Design the swinging jaw of an air gripper, 1,600 a year, measured from its pivot axis with z toward the tip and x outward. It turns on a hardened 4 mm pin in a 9.975 mm slot, from 1.5° inward to 90° outward; the slot's floor lies at z −6, from x 2.3 to x 6.5; inward of it a pocket of the same width, its corners rounded to 4.2 mm in plan, goes down to z −14.1. A 5 mm roller, 5.1 mm long, drives it both ways: the roller moves along the line x −6.5, from z −10.0 with the jaw upright to z 5.5 with it open, and should have its greatest leverage when upright. The roller sits between two cheeks 5.3 mm apart and 9.6 mm over all, with ends of 2.7 mm radius. Fingers bolt to the outer face with two M5 screws at z 18.5 and 30.5, centred in 7 mm seats. It must bear 6.2 N m about the pivot, 100 N along its length and ten million greased cycles.

6.2 N m at the upright jaw puts 545 N on the roller, so its track must be hard. I mill the jaw from 16MnCr5, case-harden it below the finger threads, and grind flanks, bore and track.

The track is straight, so it grinds easily. At 74° with the jaw upright, passing 3.5 mm from the pivot, it wedges strongly there and turns toward level as the jaw opens. Its mouth is open, so the jaw slides over the roller at assembly.

The arm is a 5 mm tongue, 0.15 mm clear of each cheek. Around the pivot the full 9.95 mm width remains to a radius of 3.5 mm, which the cheek ends pass by 0.3 mm. The heel is round at 5.7 mm, 0.3 mm off the slot's floor. Above it the post steps out to 6.8 mm, but only from z 13.4, so the open jaw lies level without touching the body.

CAD program (build123d, mm):

```python
"""Jaw."""

import math
from itertools import zip_longest
from build123d import *

def sin(degrees):
    return math.sin(math.radians(degrees))


def cos(degrees):
    return math.cos(math.radians(degrees))


DRILL_POINT = 140
EDGE = 0.2  # edge break
LEAD = 0.3  # lead-in chamfer
ROOT_R = 0.5  # root of a step in hardened steel
FIT = 0.004  # play at the pivot, and of the roller (4.996) in its track, all ground and paired by grade
BODY_T = 28
PIVOT_X = 18.5
PIVOT_D = 4
SEAT_D, SEAT_DEPTH = 7, 1.6  # 7 H8 for a ZBH-7 centring sleeve
JAW_W, JAW_IN, JAW_OUT, JAW_TIP = 9.95, 2.2, 6.8, 35.5
HEEL_R, STEP_Z = 5.7, 13.4
FINGER_M, FINGER_HOLES = 5, (18.5, 30.5)
HUB_R, HUB_ANGLE, ARM_W = 3.5, 60, 5  # beyond its hub the arm is a tongue that runs between the guide's cheeks
TRACK_W, TRACK_SLOPE, TRACK_OFFSET = 5, 74, 3.5  # width, slope with the jaws parallel, and distance of its middle line from the pivot
TRACK_END, TRACK_MOUTH = 5.3, 13.4  # along the track, from the pivot: the centre of its round end, and its mouth
INNER_PRONG = [(3.5, 9.8), (11, 9), (TRACK_MOUTH, 6.6)]  # along and across the track; this prong opens the jaw
OUTER_PRONG, OUTER_PRONG_ROOT = (TRACK_MOUTH, -1.3), 4.8  # this one closes it
ARM_TOP_Z, JAW_FILLET = 6, 2.6
JAW_BORE = PIVOT_D + FIT


def front(x, z, t=BODY_T):
    return Plane((x, -t / 2, z), x_dir=(0, 0, 1), z_dir=(0, -1, 0)).location


def rear(x, z, t=BODY_T):
    return Plane((x, t / 2, z), x_dir=(0, 0, 1), z_dir=(0, 1, 0)).location


def stepped_hole(*steps, point=True, mouth=0, sink=0):
    """The room of a hole that runs down from z = 0 in steps of (diameter, depth); mouth chamfers the first step and sink the second."""
    outline, top = [(0, 0)], 0
    for (d, depth), bevel in zip_longest(steps, (mouth, sink)[:len(steps)], fillvalue=0):
        if bevel:
            outline.append((d / 2 + bevel, -top))
        outline += [(d / 2, -top - bevel), (d / 2, -depth)]
        top = depth
    outline.append((0, -top - point * steps[-1][0] / 2 / math.tan(math.radians(DRILL_POINT / 2))))
    with BuildPart(mode=Mode.PRIVATE) as hole:
        with BuildSketch(Plane.XZ):
            Polygon(*outline, align=None)
        revolve(axis=Axis.Z)
    return hole.part


def on_arm(along, across):
    """A point of the jaw, so far from the pivot along its track, and so far across it toward the inner prong."""
    return along * Vector(-cos(TRACK_SLOPE), -sin(TRACK_SLOPE)) + across * Vector(-sin(TRACK_SLOPE), cos(TRACK_SLOPE))


def jaw_outline():
    """Side view of a jaw: post, round heel and arm."""
    root = on_arm(OUTER_PRONG_ROOT, -math.sqrt(HEEL_R**2 - OUTER_PRONG_ROOT**2))
    step = (HEEL_R, STEP_Z - (JAW_OUT - HEEL_R))
    with BuildSketch(mode=Mode.PRIVATE) as outline:
        with BuildLine():
            Polyline((HEEL_R, 0), step, (JAW_OUT, STEP_Z), (JAW_OUT, JAW_TIP), (-JAW_IN, JAW_TIP), (-JAW_IN, ARM_TOP_Z),
                     *[on_arm(*corner) for corner in (*INNER_PRONG, OUTER_PRONG)], root)
            RadiusArc(root, (HEEL_R, 0), -HEEL_R)
        make_face()
        fillet([outline.vertices().sort_by_distance(corner)[0] for corner in (step, (-JAW_IN, ARM_TOP_Z), root)], JAW_FILLET)
    return outline.sketch


def hub_edge():
    """Where the jaw's full width ends: from the post round the hub to the heel."""
    hub_end = Vector(-HUB_R * cos(HUB_ANGLE), -HUB_R * sin(HUB_ANGLE))
    return Vector(-HUB_R, TRACK_MOUTH), Vector(-HUB_R, 0), hub_end, hub_end + TRACK_MOUTH * Vector(sin(HUB_ANGLE), -cos(HUB_ANGLE))


def cheek_room():
    """What a flank of the jaw gives up to a cheek of the guide, from its floor at z = 0."""
    top, hub_start, hub_end, heel = hub_edge()
    with BuildPart(mode=Mode.PRIVATE) as room:
        with BuildSketch():
            with BuildLine():
                RadiusArc(hub_start, hub_end, -HUB_R)
                Polyline(hub_end, heel, (heel.X, -PIVOT_X), (-PIVOT_X, -PIVOT_X), (-PIVOT_X, top.Y), top, hub_start)
            make_face()
        extrude(amount=JAW_W, dir=(0, 0, 1))
        fillet(room.edges().group_by(Axis.Z)[0], ROOT_R)
    return room.part


with BuildPart() as jaw:
    with BuildSketch(Plane.XZ):
        add(jaw_outline())
    extrude(amount=JAW_W / 2, both=True)
    chamfer(jaw.edges().filter_by(Plane.XZ), EDGE)

    # The tongue
    room = Plane.XZ.offset(ARM_W / 2) * cheek_room()
    add([room, room.mirror(Plane.XZ)], mode=Mode.SUBTRACT)

    # The track, open at the arm's free end, with a lead-in for the roller
    with BuildSketch(Plane.XZ):
        with Locations(on_arm(TRACK_MOUTH, TRACK_OFFSET)):
            SlotCenterToCenter(2 * (TRACK_MOUTH - TRACK_END), TRACK_W, rotation=TRACK_SLOPE)
            RegularPolygon(TRACK_W / 2 + LEAD, 4, rotation=TRACK_SLOPE)
    extrude(amount=JAW_W / 2, both=True, mode=Mode.SUBTRACT)

    with Locations(front(0, 0, JAW_W), rear(0, 0, JAW_W)):
        add(stepped_hole((JAW_BORE, JAW_W / 2), point=False, mouth=LEAD), mode=Mode.SUBTRACT)

    # Finger threads with their centring seats
    with Locations(*[Plane.YZ.offset(JAW_OUT).shift_origin((JAW_OUT, 0, z)) for z in FINGER_HOLES]):
        add(stepped_hole((SEAT_D, SEAT_DEPTH), (FINGER_M, JAW_OUT + JAW_IN), point=False, mouth=EDGE, sink=EDGE), mode=Mode.SUBTRACT)

result = jaw.part
```
